Finish the top edge of a laundry bag's side wall, where hands and clothes rub every day.

- The wall is canvas, 0.4 mm thick. Its top edge is straight and 424 mm long as cut.
- At each end a corner seam takes up 10 mm and joins this edge to the next wall's, so the finished side of the mouth is 404 mm.
- No raw edge may show or fray at the rim.
- Two elastics are tacked to it, 58 mm either side of the middle, and pull down with up to 4.5 N each.
- It is washed and dried with the bag, and often damp.
- Two per bag, 100,000 a year.

A separate folded tape covers the canvas edge from both sides. Turning the canvas itself over would leave its cut edge to be tucked in again; woven tape has finished edges already.

I take cotton tape 38 mm wide and 0.4 mm thick, folded lengthwise. Each leaf then reaches almost 19 mm down the wall, which leaves room for stitching and for the elastics' tacks. The fold is 1.8 mm thick overall and leaves 1 mm between its leaves, so the 0.4 mm canvas slips in easily.

Its length is the wall's full 424 mm, not the finished 404 mm. The corner seams then run up through the hems as well and close the rim, and the tape's cut ends lie in their 10 mm allowances. Cut cotton would still fray there in the wash, so the corner seams must be overlocked, right up through the hems. The piece stays a straight strip, cut from the roll without waste.

The model, in CadQuery:

```python
"""Side hem."""

from math import pi
import cadquery as cq

CLOTH_T = 0.4
BAND_W = 38  # woven cotton tape, folded over the wall's top as its hem
SIDE_TOP = 424
CREASE_R = 0.7
HEM_W, HEM_T = (BAND_W - pi * CREASE_R) / 2 + CREASE_R, 2 * CREASE_R + CLOTH_T


def hem_course():
    """Its section, from the top of its outer face. The corner seams run up through the hems, and close the rim."""
    return (
        cq.Workplane("XZ")
        .moveTo(0, -HEM_W)
        .lineTo(0, -CREASE_R)
        .threePointArc((-HEM_T / 2, CLOTH_T / 2), (-HEM_T, -CREASE_R))
        .lineTo(-HEM_T, -HEM_W)
        .lineTo(CLOTH_T - HEM_T, -HEM_W)
        .lineTo(CLOTH_T - HEM_T, -CREASE_R)
        .threePointArc((-HEM_T / 2, -CLOTH_T / 2), (-CLOTH_T, -CREASE_R))
        .lineTo(-CLOTH_T, -HEM_W)
        .close()
    )


width = SIDE_TOP

band = hem_course().extrude(width / 2, both=True)

result = band
```
